Each side of a motor-driven knee exerciser turns on a short stub that ties a chain sprocket to the disc carrying the thigh. Distances run inboard from the disc's inner face: the disc is 5 mm thick with a 20 mm centre hole, the sprocket is 5 mm thick with a 30 mm bore and its chain runs at 9 mm, two ball bearings 17 x 30 x 7 sit at 11.3 to 18.3 and 19.5 to 26.5 mm with a spacer between, and an angle sensor at 29.5 to 32.5 mm needs a 4 mm shaft with a flat 1.5 mm from centre. One side may have to pass the whole 50 N m, with 1,100 N of chain pull, and 250 N from the thigh acts 10 mm outboard of the datum; sprocket and disc must go on in one angular position only. The yearly need is 2,000.

I keep the torque out of the shaft. A 62 mm flange, 5.4 mm thick, sits between sprocket and disc, and four M5 screws at 23 mm radius clamp all three, so drive passes straight through the stack. One dowel hole at the same radius fixes the angle. If the screws gave no friction, a 4 mm dowel would carry 50 / 0.023 = 2.2 kN, or 173 MPa in shear, which a hardened pin takes.

The shaft only sees bending: 1,100 N x 5.8 mm plus 250 N x 25 mm at the outer bearing is 26 MPa on 17 mm. So C45 is ample, and the diameter is the bearings' choice.

It is turned in two chuckings, with a 30 mm spigot for the sprocket and a 20 mm pilot for the disc. The bearing seat is ground to k6 because the inner rings are pressed on. They stop against a shoulder, and a circlip in a 16.2 mm groove holds them. A grinding wheel can't reach into a square corner, and a fillet larger than the bearing's own corner of about 0.3 mm would hold the first bearing off. So the seat ends at the shoulder in a relief groove, 1 mm wide and 0.2 mm deep. On the 16.6 mm left there, 1,100 N x 3.3 mm plus 250 N x 22.3 mm is 20 MPa, and C45 stays ample even if the groove's corner trebles that. The tail is 4 mm with its flat for the sensor.

CAD program (build123d, mm):

```python
"""Knee stub. z = 0 is the disc's inner face and z points outboard, so the brief's inboard distances are negative here.

Sizes that end in _Y are distances from the machine's middle plane."""

import math
from build123d import *

TIGHT = 0.02  # holes for dowels, bearings and keys are this much under size


def polar(r, angle, about=(0, 0)):
    return about[0] + r * math.cos(math.radians(angle)), about[1] + r * math.sin(math.radians(angle))


DISC_T = 5
DISC_Y = 169.5
STUB_D, STUB_FLANGE_D, STUB_PILOT_D, STUB_SPIGOT_D = 17, 62, 20, 30
STUB_END_Y, STUB_TAIL_Y, STUB_TAIL_D, STUB_TAIL_FLAT = 140.3, 136.7, 4, 1.5
STUB_BOLT_R = 23
DOWEL_D = 4
KNEE_BEARING = (17, 30, 7)
BOSS_Y = 143
BORE_CLIP_T = 1.2
DISC_DOWN = -90  # direction of the dowel hole from the centre
TOOTH_W = 2.8
CHAIN_Y = 160.5
SPROCKET_T = 5
CLIP_SLOT = 1.1
DOWN = (Align.CENTER, Align.CENTER, Align.MAX)
CLEARANCE = {3: 3.4, 4: 4.5, 5: 5.5}


def bends(corners, closed=False):
    """Each corner (x, y, radius) as (where its arc starts, the arc's middle, where it ends, degrees to the left, radius)."""
    points, found = [Vector(*c[:2]) for c in corners], []
    for k, (corner, here) in enumerate(zip(corners, points)):
        if len(corner) < 3 or not corner[2] or not closed and k in (0, len(points) - 1):
            found.append((here, here, here, 0, 0))
            continue
        come, go = (here - points[k - 1]).normalized(), (points[(k + 1) % len(points)] - here).normalized()
        turn = math.atan2(come.cross(go).Z, come.dot(go))
        lead, rise = corner[2] * abs(math.tan(turn / 2)), corner[2] * (1 / math.cos(turn / 2) - 1)
        found.append((here - come * lead, here + (go - come).normalized() * rise, here + go * lead, math.degrees(turn), corner[2]))
    return found


def joined(arcs):
    """The face inside arcs that straight lines join."""
    points, edges = [p for arc in arcs for p in arc[:3]], []
    if sum(a.cross(b).Z for a, b in zip(points, points[1:] + points[:1])) < 0:
        arcs = [arc[2::-1] for arc in reversed(arcs)]
    for arc, following in zip(arcs, arcs[1:] + arcs[:1]):
        if (arc[0] - arc[2]).length > 1e-6:
            edges.append(Edge.make_three_point_arc(*arc[:3]))
        if (arc[2] - following[0]).length > 1e-6:
            edges.append(Edge.make_line(arc[2], following[0]))
    return Face(Wire(edges))


def rounded(corners):
    """A polygon whose corners may have radii."""
    return joined(bends(corners, closed=True))


def bore(d, depth):
    """A hole that goes down from each of the current locations."""
    Cylinder(d / 2, depth, align=DOWN, mode=Mode.SUBTRACT)


def lathe(profile):
    """The half section (r, z) of a turned piece."""
    return rounded(profile).moved(Plane.XZ.location)


STUB_BOLTS = [polar(STUB_BOLT_R, 45 + 90 * k) for k in range(4)]
STUB_DOWEL = polar(STUB_BOLT_R, DISC_DOWN)  # it holds the sprocket on the stub, and clocks the disc
SPROCKET_Y = CHAIN_Y - TOOTH_W / 2
BEARING_YS = (BOSS_Y, BOSS_Y + KNEE_BEARING[2] + BORE_CLIP_T)
STUB_SHOULDER_Y = BEARING_YS[1] + KNEE_BEARING[2]
STUB_GROOVE = 16.2  # DIN 471
STUB_SEAT_D = STUB_D + TIGHT / 2  # k6, ground
RELIEF_W, RELIEF_DEPTH = 1, 0.2  # the grinding wheel runs out here, so no fillet holds the bearing off its shoulder
STUB_PROFILE = [(r, y - DISC_Y) for r, y in [
    (0, STUB_TAIL_Y), (STUB_TAIL_D / 2 - 0.4, STUB_TAIL_Y), (STUB_TAIL_D / 2, STUB_TAIL_Y + 0.4), (STUB_TAIL_D / 2, STUB_END_Y), (STUB_SEAT_D / 2 - 0.5, STUB_END_Y), (STUB_SEAT_D / 2, STUB_END_Y + 0.5),
    (STUB_SEAT_D / 2, STUB_SHOULDER_Y - RELIEF_W), (STUB_SEAT_D / 2 - RELIEF_DEPTH, STUB_SHOULDER_Y - RELIEF_W), (STUB_SEAT_D / 2 - RELIEF_DEPTH, STUB_SHOULDER_Y), (10.2, STUB_SHOULDER_Y), (10.2, SPROCKET_Y), (STUB_SPIGOT_D / 2 - 0.5, SPROCKET_Y), (STUB_SPIGOT_D / 2 - 0.01, SPROCKET_Y + 0.5),
    (STUB_SPIGOT_D / 2 - 0.01, SPROCKET_Y + SPROCKET_T), (STUB_FLANGE_D / 2, SPROCKET_Y + SPROCKET_T), (STUB_FLANGE_D / 2, DISC_Y), (STUB_PILOT_D / 2 - 0.02, DISC_Y),
    (STUB_PILOT_D / 2 - 0.02, DISC_Y + DISC_T - 1), (STUB_PILOT_D / 2 - 0.5, DISC_Y + DISC_T - 0.5), (0, DISC_Y + DISC_T - 0.5)]]


def groove(shaft_d, groove_d, z, width):
    """A circlip groove, upward from z."""
    extrude(Face(Wire.make_circle(shaft_d / 2), [Wire.make_circle(groove_d / 2)]).moved(Pos(0, 0, z)), width, dir=(0, 0, 1), mode=Mode.SUBTRACT)


with BuildPart() as stub:
    revolve(lathe(STUB_PROFILE), Axis.Z)
    groove(STUB_D + 1, STUB_GROOVE, BOSS_Y - CLIP_SLOT - DISC_Y, CLIP_SLOT)
    with Locations(*STUB_BOLTS):
        bore(CLEARANCE[5], DISC_Y - SPROCKET_Y)
    with Locations(STUB_DOWEL):
        bore(DOWEL_D - TIGHT, DISC_Y - SPROCKET_Y)
    with Locations((0, STUB_TAIL_FLAT, STUB_END_Y - DISC_Y)):  # the flat that turns the sensor
        Box(STUB_TAIL_D, STUB_TAIL_D, STUB_TAIL_D, align=(Align.CENTER, Align.MIN, Align.MAX), mode=Mode.SUBTRACT)

result = stub.part
```
